- Shows the cutting height round a mower's hand dial and finishes the recess in which the dial stands.
- Datum: the dial's axis and the recess's flat floor.
- A fixed tube rises 8 mm from the floor round the axis, 22 mm across at its foot with 0.6 degrees of draft. It is the only thing to hold on to.
- The dial is 60 mm across and hollow beneath; its rim turns 3 mm above the floor.
- Its pointer faces rearward at a 40 mm cut. Clockwise raises, 45 mm a turn, from 20 to 61 mm.
- The floor reaches 52 mm to each side and 53 mm behind the axis, where it narrows to 30 mm each side; it ends about 50 mm in front.
- Sun, rain, grass juice and brushing; the marks must last as long as the mower.
- 30,000 a year, fitted by hand without tools.

There are only 3 mm between floor and dial, so this is a thin plate: 2 mm of ASA, which leaves 1 mm under the turning rim. Its edge stays 0.4 mm off the recess's walls.

A collar holds it. The bore is 21.9 mm where the tube measures 21.98, and both have the same draft, so the cover presses on over its whole height and needs no screw or glue. The collar stands 5 mm above the plate, hidden inside the hollow dial.

The range of 41 mm takes 360 x 41 / 45 = 328 degrees. Divided evenly into 16 steps, that would put the marks 41 / 16 = 2.56 mm of height apart, with none at 40 mm. So I set the 17 marks 20 degrees apart, which is 2.5 mm. The first is 160 degrees counterclockwise from the rear, where the pointer stands at 20 mm; the last is at 60 mm, 8 degrees before the end of the range.

The marks start 33 mm from the axis, 3 mm outside the dial, and are alternately 9 and 5 mm long; the long ones fall on 20, 25 and so on to 60 mm. They are moulded 0.5 mm deep, so nothing printed can wear off.

Marks alone would not tell the height, so those at 20, 30, 40, 50 and 60 mm have figures 5 mm high, also 0.5 mm deep, between 43.5 and 48.5 mm from the axis. Their feet are toward the axis, as on a clock. Two digits of 3 mm with 1 mm between them are 7 mm wide, which leaves more than 2 mm to the plate's edge all round.

The part in build123d (millimetres):

```python
"""Scale cover, drawn in its place in the mower: the dial's axis is at x = 0, y = -201, the recess's floor at z = 224, and +y points to the rear."""

import math
from build123d import *

PIN_DRAFT = 0.6
COVE_SMALL = 1.2
COVE_FINE = 1
CONSOLE = [(0, -248), (46, -247, 30), (76, -226, 22), (77, -122, 40), (46, -62, 50), (42, 52, 5), (0, 52)]
SCOOP = [(51, -290), (52, -182, 14), (30, -148, 12), (0, -148)]
SCOOP_Z = 224
CUTTER_Y = -201
CUT = 40
CUT_RANGE = (20, 61)
LEAD = 45
DIAL_SEAT = 232
FIGURES = {  # the openings that make each digit of a block 3 wide and 5 high: x, x, y, y
    "0": [(0.8, 2.2, 0.8, 4.2)],
    "2": [(-1, 2.2, 2.9, 4.2), (0.8, 4, 0.8, 2.1)],
    "3": [(-1, 2.2, 2.9, 4.2), (-1, 2.2, 0.8, 2.1)],
    "4": [(0.8, 2.2, 2.9, 6), (-1, 2.2, -1, 2.1)],
    "5": [(0.8, 4, 2.9, 4.2), (-1, 2.2, 0.8, 2.1)],
    "6": [(0.8, 4, 2.9, 4.2), (0.8, 2.2, 0.8, 2.1)]}


def corners(points, grow=0.0, mirrored=False):
    """The corners (x, y, radius) of an outline, anticlockwise and grown all round; mirrored about x = 0 if asked. Gives each one's place, radius, and ways in and out."""
    points = list(points) + [(-p[0], *p[1:]) for p in points[::-1] if p[0] and mirrored]
    if sum(a[0] * b[1] - b[0] * a[1] for a, b in zip(points, points[1:] + points[:1])) < 0:
        points.reverse()
    for a, p, b in zip(points[-1:] + points, points, points[1:] + points[:1]):
        u, v = (Vector(p[:2]) - Vector(a[:2])).normalized(), (Vector(b[:2]) - Vector(p[:2])).normalized()
        turn = math.atan2(u.cross(v).Z, u.dot(v))
        corner = Vector(p[:2]) + Vector(u.Y + v.Y, -u.X - v.X) * (grow / (1 + u.dot(v)))
        yield corner, max(p[2] + math.copysign(1, turn) * grow, 0.3) if len(p) > 2 and abs(turn) > 1e-4 else 0, u, v


def outline(points, grow=0.0, mirrored=False):
    """A face with rounded corners."""
    arcs = []
    for corner, radius, u, v in corners(points, grow, mirrored):
        reach = radius * math.tan(abs(math.atan2(u.cross(v).Z, u.dot(v))) / 2)
        arcs.append((corner - u * reach, corner + v * reach, u))
    edges = []
    for (start, end, way), following in zip(arcs, arcs[1:] + arcs[:1]):
        if (end - start).length > 1e-6:
            edges.append(Edge.make_tangent_arc(start, way, end))
        edges.append(Edge.make_line(end, following[0]))
    return Face(Wire(edges))


def prism(face, z0, z1, plane=Plane.XY):
    return Solid.extrude(plane.offset(z0) * face, plane.z_dir * (z1 - z0))


def tapered(points, levels, mirrored=False, plane=Plane.XY):
    """A drafted body: the outline at each level (z, grown by), joined by straight walls."""
    return Solid.make_loft([plane.offset(z) * outline(points, grow, mirrored).outer_wire() for z, grow in levels], ruled=True)


def half_section(points):
    """A half section (radius, z, corner radius) to revolve about z."""
    return Plane.XZ * outline(points)


def turned(points, at=(0, 0, 0)):
    return Pos(*at) * Solid.revolve(half_section(points), 360, Axis.Z)


def peg(x, y, z0, z1, d, draft=1.0):
    """A boss or core pin, d across at z0, which narrows toward z1."""
    return turned([(0, z0), (d / 2, z0), (d / 2 - abs(z1 - z0) * math.tan(math.radians(draft)), z1), (0, z1)], (x, y, 0))


def footed(x, y, z0, z1, d, draft=1.0, cove=COVE_SMALL):
    """A boss that stands on a wall's face at z0, where it is d across, with a rounded foot."""
    way, r = math.copysign(1, z1 - z0), d / 2
    root, face, out = z0 - way, z0 - way * 0.02, r + cove + 0.2
    return turned([(0, root), (out, root), (out, face), (r, face, cove), (r - abs(z1 - z0) * math.tan(math.radians(draft)), z1), (0, z1)], (x, y, 0))


def block(x0, x1, y0, y1, z0, z1, draft=0.0, r=0):
    """A block with its sizes at z0, which narrows toward z1."""
    points = [(x, y, r) if r else (x, y) for x, y in ((x0, y0), (x1, y0), (x1, y1), (x0, y1))]
    return tapered(points, [(z0, 0), (z1, -abs(z1 - z0) * math.tan(math.radians(draft)))])


def figure(digit):
    """What a digit takes out of the plate's face; its foot is on y = 0."""
    return block(0, 3, 0, 5, SCOOP_Z + 1.5, SCOOP_Z + 3) - [block(*gap, SCOOP_Z + 1, SCOOP_Z + 4) for gap in FIGURES[digit]]


def clip(solid, *others):
    """What a solid shares with all the others."""
    for other in others:
        solid = Compound((solid & other).solids())
    return solid


with BuildPart() as scale:
    add(clip(prism(outline(SCOOP, -0.4, True), SCOOP_Z, SCOOP_Z + 2), prism(outline(CONSOLE, 2.5, True), SCOOP_Z - 1, SCOOP_Z + 3)))
    add(footed(0, CUTTER_Y, SCOOP_Z + 2, DIAL_SEAT - 1, 26, cove=COVE_FINE))
    add(peg(0, CUTTER_Y, SCOOP_Z, DIAL_SEAT, 21.9, PIN_DRAFT), mode=Mode.SUBTRACT)
    # A mark at every 2.5 mm of height, and figures at the tens
    ticks = [Pos(0, CUTTER_Y) * Rot(0, 0, 90 + 360 * (CUT - CUT_RANGE[0] - 2.5 * k) / LEAD) * block(33, 42 - 4 * (k % 2), -0.6, 0.6, SCOOP_Z + 1.5, SCOOP_Z + 3) for k in range(17)]
    figures = [Pos(0, CUTTER_Y) * Rot(0, 0, 360 * (CUT - height) / LEAD) * Pos(x, 43.5) * figure(digit) for height in range(*CUT_RANGE, 10) for x, digit in zip((-3.5, 0.5), str(height))]
    add(ticks + figures, mode=Mode.SUBTRACT)

result = scale.part
```
